Needed: the ring gear that turns the first joint of a hollow robot wrist.

Datum: the rear face of the joint's crossed roller bearing. Its inner ring has an 80 mm bore, and distances count rearward.
- A pinion with 26 teeth, module 1.5, 20°, runs 68.25 mm off the axis, from 11.5 to 24.5 mm. The ratio is 2.5.
- The gear clamps the bearing's inner ring against a hub ahead of it. The hub begins 3 mm inside the ring and has eight M4 threads on a 64 mm circle.
- The gear also holds the outer ring of a 50 x 72 x 12 mm ball bearing, from 12 to 24 mm.
- A 50 mm tube turns inside.
- A fixed plate with a 102 mm bore surrounds the first 9 mm.
- Peak torque 110 N m, both ways, in grease, with little play. 100 a year.

The pinion and ratio fix 65 teeth. They are hobbed 12 mm wide, and at 110 N m each carries 110 / 0.0488 = 2.3 kN, about 290 MPa at the root. Hence 16MnCr5, case-hardened and ground.

The ball bearing sits inside the toothed rim, in a 72 mm seat, which saves length. About 11 mm of steel stays between seat and tooth roots.

Ahead of the teeth a 90 mm neck clears the fixed plate and presses on the bearing's inner ring. A 79.96 mm pilot, 2.8 mm long, centres it and stops short of the hub, so the clamping force goes through the ring. Eight M4 screws at about 5 kN, with a friction of 0.12 at 42 mm radius, hold 200 N m.

Their heads are sunk 5.5 mm, clear of the ball bearing. The 53 mm bore clears the tube.

The part in build123d (millimetres):

```python
"""Roll gear. z points forward, and the rear face of the crossed roller bearing lies at z = -26."""

import math
from build123d import *

CLEAR = {3: 3.4, 4: 4.5, 5: 5.5, 6: 6.6, 8: 9, 10: 11, 12: 13.5, 16: 17.5, 20: 22}  # clearance holes, ISO 273
SINK = {4: (7.5, 4.5), 5: (9.5, 5.5), 6: (11, 6.5), 8: (14, 9), 10: (18, 11), 12: (20, 13)}  # counterbores for ISO 4762: across, deep
PILOT_PLAY = 0.04
BEARING_GRIP = 0.01
BACKLASH = 0.06  # taken off each tooth, unless another value is given
SPUR_BACKLASH = 0.02  # taken off each tooth of this gear
WRIST_MODULE, RING_TEETH, SHAFT_TEETH = 1.5, 65, 26
ROLL_GEAR_PCD = 64
WRIST_ROLLER = (80, 120, 16)
MIDDLE_BEARING = (50, 72, 12)
INNER_BEARING = (40, 52, 7)
PILOT_BEARING = (12, 28, 7)
MIDDLE_SEAT, INNER_SEAT, PILOT_SEAT = (b[1] - BEARING_GRIP for b in (MIDDLE_BEARING, INNER_BEARING, PILOT_BEARING))
WRIST_SEAL = (90, 110, 7)
ROLL_BEARING_Z = -26
ROLL_TEETH_Z = (-50, -38)


def polar(r, angle):
    return r * math.cos(math.radians(angle)), r * math.sin(math.radians(angle))


def ring(count, pcd, start=None, skip=()):
    """A bolt circle; it straddles the x axis unless it is given a start."""
    return [polar(pcd / 2, (180 / count if start is None else start) + 360 * k / count) for k in range(count) if k not in skip]


def under(z):
    return Plane((0, 0, z), (1, 0, 0), (0, 0, -1))


def holes(face, points, d, depth, sink=None, cone=None):
    """Holes into a face, with a counterbore (across, deep) and a 90 degree countersink or lead-in."""
    mouth = sink[0] if sink else d
    steps = [(cone, 0), (mouth, (mouth - cone) / 2)] if cone else [(mouth, 0)]
    steps += [(mouth, -sink[1]), (d, -sink[1])] if sink else []
    tool = turned([(0, 0), *steps, (d, -depth), (0, -depth)])
    add([tool.moved(face.location * Pos(*p)) for p in points], mode=Mode.SUBTRACT)


def chamfered(profile):
    """The corners (radius, z) of a turned section given as (diameter, z) or (diameter, z, chamfer)."""
    corners, out = [Vector(p[0] / 2, p[1]) for p in profile], []
    for k, p in enumerate(profile):
        here = corners[k]
        near = (corners[k - 1], corners[(k + 1) % len(corners)])
        out += [here + (n - here).normalized() * p[2] for n in near] if len(p) > 2 else [here]
    return [(round(p.X, 4), round(p.Y, 4)) for p in out]


def turned(profile, at=Plane.XY):
    """A solid of revolution about the z axis of a plane."""
    return Solid.revolve(Face(Wire.make_polygon([(r, 0, z) for r, z in chamfered(profile)])), 360, Axis.Z).moved(at.location)


def tooth_angle(module, teeth, radius, backlash, pressure=20.0):
    """Half the angle that an involute tooth fills at a radius."""
    pitch, a = module * teeth / 2, math.radians(pressure)
    b = math.acos(min(1.0, pitch * math.cos(a) / radius))
    return (math.pi * module / 2 - backlash) / (2 * pitch) + math.tan(a) - a - math.tan(b) + b


def gear_outline(module, teeth, helix=0.0, backlash=BACKLASH):
    """Involute teeth, the first on +x."""
    stretch = 1 / math.cos(math.radians(helix))
    pitch, pressure = module * stretch * teeth / 2, math.degrees(math.atan(math.tan(math.radians(20)) * stretch))
    root, tip = pitch - 1.25 * module, pitch + module
    low = max(root, pitch * math.cos(math.radians(pressure)))
    radii = [low + (tip - low) * f for f in (0, 0.1, 0.35, 0.65, 1)]

    def at(k, r, side):
        return polar(r, 360 * k / teeth + side * math.degrees(tooth_angle(module * stretch, teeth, max(r, low), backlash, pressure)))

    edges = []
    for k in range(teeth):
        flanks = [[at(k, r, side) for r in ([root] if low - root > 0.3 else []) + radii] for side in (-1, 1)]
        foot = math.hypot(*flanks[0][0])
        edges += [Edge.make_spline([Vector(*p) for p in flank]) for flank in flanks]
        edges.append(Edge.make_three_point_arc(flanks[0][-1], at(k, tip, 0), flanks[1][-1]))
        edges.append(Edge.make_three_point_arc(flanks[1][0], at(k + 0.5, foot, 0), at(k + 1, foot, -1)))
    return Face(Wire(edges))


def spur_gear(profile, module, teeth, span, backlash=BACKLASH):
    """A turned blank whose rim, from span[0] to span[1], has teeth."""
    tip, root = module * (teeth + 2), module * (teeth - 2.5) - 1
    rim = Face(gear_outline(module, teeth, backlash=backlash).outer_wire(), [Wire.make_circle(root / 2)]).moved(Pos(0, 0, span[0]))
    return turned([(root, *p[1:]) if p[0] == tip else p for p in profile]) + Solid.extrude(rim, (0, 0, span[1] - span[0]))


RING_TIP, SHAFT_TIP = (WRIST_MODULE * (z + 2) for z in (RING_TEETH, SHAFT_TEETH))
NOSE_Z = 40
HUB_BORE = 53
MIDDLE_SHOULDER = 66
RELIEF = 0.5
MIDDLE_FLOORS = (ROLL_TEETH_Z[0] + MIDDLE_BEARING[2], NOSE_Z - MIDDLE_BEARING[2])
ROLL_GEAR_SINK = (SINK[4][0], SINK[4][1] + 1)  # 1 deeper, as the ball bearing sits right behind the screw heads
ROLL_GEAR = [(MIDDLE_SEAT, ROLL_TEETH_Z[0], 0.3), (RING_TIP, ROLL_TEETH_Z[0]), (RING_TIP, ROLL_TEETH_Z[1]), (WRIST_SEAL[0], ROLL_TEETH_Z[1]), (WRIST_SEAL[0], ROLL_BEARING_Z), (WRIST_ROLLER[0] - PILOT_PLAY, ROLL_BEARING_Z),
             (WRIST_ROLLER[0] - PILOT_PLAY, ROLL_BEARING_Z + 2.8, 0.3), (HUB_BORE, ROLL_BEARING_Z + 2.8), (HUB_BORE, MIDDLE_FLOORS[0] + RELIEF), (MIDDLE_SHOULDER, MIDDLE_FLOORS[0] + RELIEF),
             (MIDDLE_SHOULDER, MIDDLE_FLOORS[0]), (MIDDLE_SEAT, MIDDLE_FLOORS[0])]


def wrist_gear(profile, teeth, span):
    with BuildPart() as gear:
        add(spur_gear(profile, WRIST_MODULE, teeth, span, SPUR_BACKLASH))
    return gear.part


def at(frame, points, z=0):
    return [frame * Pos(x, y, z) for x, y in points]


with BuildPart() as gear:
    add(wrist_gear(ROLL_GEAR, RING_TEETH, ROLL_TEETH_Z))
    holes(under(MIDDLE_FLOORS[0]), ring(8, ROLL_GEAR_PCD), CLEAR[4], 20, sink=ROLL_GEAR_SINK)

result = gear.part
```
